A small classroom robot needs a central piece that joins its motor bracket to its cell bay and carries the board bracket; 200 are needed a year. With x measured rearward from the axle and z from the floor, it enters a pocket 20.6 wide and 29.6 high, centred at z = 37.5 with its floor at x = -9.4, its mouth in the bracket's rear face at x = -3 and two M3 screws 19 apart, between motor cans that leave 22 mm. It forms the front wall and roof round a cell holder of 31.5 x 22 centred at x = 26.3, z = 40.7, whose 14.3 mm cells lie 7.6 to each side of that centre and 7.4 above and below it; a removable post closes the rear and bottom, with an M3 screw rising at x = 5.5 into a face at z = 23, undone at every cell change. The board bracket lies at z = 58.5 with a V groove 1.3 deep at x = 14 and M3 screws at x = 3 (10 long, 3.6 of it in the bracket) and x = 26.3 (8 long, 3 of it in the bracket), leads cross behind x = 36.6, and a yoke with a bar 3.5 thick and 12 high, centred at z = 42.5, brings 150 N sideways.

Nearly everything this piece holds can be drawn in one side view, so I make it a single profile 20 mm wide, which leaves 1 mm to each motor can. Printed in PETG on its side, wall and roof lie in the layers and bend along them.

The bay follows the cells with 0.4 mm of room beside them and 0.8 mm above. That leaves 2.4 mm of roof over each upper cell and a 5 mm ridge between them, and the rear roof screw goes into this ridge. It must be the 8 mm one, which ends flush with the ridge after 5 mm of thread; a 10 mm screw would stand 2 mm out of it and could touch the cells. The roof ends at x = 36, ahead of the leads. A V rib at x = 14 places the board bracket lengthwise to 0.3 mm while its screws are driven.

The yoke's seat is a slot with a 45° wedge 3.5 mm deep. Its flank takes the sideways 150 N over about 3.5 x 12 mm, 3.6 MPa. At 45° it also pushes the yoke rearward, with up to 150 N, which the screw holds.

Screws that are set once form their thread in 2.5 mm pilots. The post's screw is used again and again, so its 4 mm hole takes a brass insert.

CAD program (CadQuery, mm):

```python
"""Cell cradle. Front wall and roof of the cell bay, with a nose for the motor bracket. Drawn in its place."""

import cadquery as cq

PLAY = 0.3  # between a printed face and what it takes
LEAD_IN = 0.4
SCREW_L = 10
PILOT = 2.5
TIP_ROOM = 1
FLANGE_T = 3.6  # under a head, which leaves two diameters of thread in the plastic
INSERT_D = 4
RIB = 1  # height of the V rib that locates the board bracket on the cradle
FIT = 0.1  # a side, where one piece locates another
WHEEL_D = 75
AXLE_Z = WHEEL_D / 2
CAN_OFFSET = 8
BAR_W, BAR_TOP = 10, 21  # the bars' outer faces lie BAR_TOP from the axle
NOSE_H, NOSE_SCREWS = 29, 19
BRACKET_X = -CAN_OFFSET - BAR_W / 2
HOLDER_X, HOLDER_Z = 26.3, 40.7
HOLDER_W, HOLDER_L, HOLDER_H, HOLDER_R = 31.5, 58, 22, 4
CELL_D = 14.3
CELL_X = 7.6
CELL_Z = 7.4
CRADLE_W, ROOF_END = 20, 36  # the battery leads cross behind the roof
CRADLE_BOTTOM, CRADLE_TOP = AXLE_Z - NOSE_H / 2, AXLE_Z + BAR_TOP
BAY_FRONT, BAY_REAR = HOLDER_X - HOLDER_W / 2 - 2 * PLAY, HOLDER_X + HOLDER_W / 2
CELL_ROOM, RIDGE_AT = 0.4, 12.4  # round each cell; ridge between the cells, from CELL_ROOM above the holder's middle
FRONT_SCREW_X = 3
TOP_RIB_X = 14
STOP_Z, STOP_H, STOP_T = 42.5, 12, 3.5
STOP_KEY_W, STOP_KEY_H = 9, 3.5
POST_SCREW_X = 5.5
SPINE_T = FLANGE_T


def cell_bay():
    """The room for the holder's waist and its cells. The holder lies on the floor, against the post; its end walls stay outside."""
    waist = (
        cq.Workplane("XZ", origin=((BAY_FRONT + BAY_REAR) / 2, 0, HOLDER_Z + PLAY))
        .rect(BAY_REAR - BAY_FRONT, HOLDER_H + 2 * PLAY)
        .extrude(CRADLE_W / 2, both=True)
        .edges("|Y")
        .fillet(HOLDER_R)
    )
    ridge = (
        cq.Workplane("XZ", origin=(HOLDER_X, 0, HOLDER_Z + CELL_ROOM))
        .rect(2 * CELL_X, 2 * RIDGE_AT)
        .extrude(CRADLE_W / 2, both=True)
    )
    cells = (
        cq.Workplane("XZ", origin=(HOLDER_X, 0, HOLDER_Z + CELL_ROOM / 2))
        .rarray(2 * CELL_X, 2 * CELL_Z + CELL_ROOM, 2, 2)
        .circle(CELL_D / 2 + CELL_ROOM)
        .extrude(CRADLE_W / 2, both=True)
    )
    return waist.union(ridge).union(cells)


def stop_seat():
    """The room for the yoke: a bar with a wedge key in its middle. The yoke's cheeks lie outside this piece."""
    back, key = BAY_FRONT - STOP_T, STOP_KEY_W / 2
    inner = HOLDER_L / 2 + PLAY
    half = [(back - STOP_KEY_H, key), (back, key + STOP_KEY_H), (back, inner), (BAY_FRONT, inner)]
    return (
        cq.Workplane("XY", origin=(0, 0, STOP_Z))
        .polyline([(x, -y) for x, y in half] + half[::-1])
        .close()
        .extrude(STOP_H / 2 + FIT, both=True)
    )


nose = BRACKET_X + FLANGE_T
shoulder = BRACKET_X + BAR_W + PLAY
nose_top = CRADLE_BOTTOM + NOSE_H

cradle = (
    cq.Workplane("XZ")
    .polyline([
        (nose, CRADLE_BOTTOM), (BAY_FRONT, CRADLE_BOTTOM), (BAY_FRONT, HOLDER_Z), (ROOF_END, HOLDER_Z), (ROOF_END, CRADLE_TOP),
        (shoulder, CRADLE_TOP), (shoulder, nose_top), (nose, nose_top),
    ])
    .close()
    .extrude(CRADLE_W / 2, both=True)
)
cradle = cradle.faces("<X").edges("|Y").chamfer(2 * LEAD_IN)
cradle = cradle.faces("<Z").edges(">X").chamfer(LEAD_IN)

top_rib = (
    cq.Workplane("XZ", origin=(TOP_RIB_X, 0, CRADLE_TOP))
    .polygon(4, 2 * RIB)
    .extrude(CRADLE_W / 2, both=True)
)
cradle = cradle.union(top_rib).cut(cell_bay())
cradle = cradle.cut(stop_seat())  # seat of the yoke

stop_hole = (
    cq.Workplane("YZ", origin=(BAY_FRONT - STOP_T - STOP_KEY_H, 0, STOP_Z))
    .circle(PILOT / 2)
    .extrude(-(SCREW_L - FLANGE_T + TIP_ROOM))
)
nose_holes = (
    cq.Workplane("YZ", origin=(nose, 0, AXLE_Z))
    .rarray(1, NOSE_SCREWS, 1, 2)
    .circle(PILOT / 2)
    .extrude(SCREW_L - FLANGE_T + TIP_ROOM)
)
top_holes = (
    cq.Workplane("XY", origin=(0, 0, CRADLE_TOP))
    .pushPoints([(FRONT_SCREW_X, 0), (HOLDER_X, 0)])
    .circle(PILOT / 2)
    .extrude(-(SCREW_L - SPINE_T + TIP_ROOM))
)
post_hole = (
    cq.Workplane("XY", origin=(POST_SCREW_X, 0, CRADLE_BOTTOM))
    .circle(INSERT_D / 2)
    .extrude(SCREW_L - FLANGE_T + TIP_ROOM)
)

result = cradle.cut(stop_hole).cut(nose_holes).cut(top_holes).cut(post_hole)
```
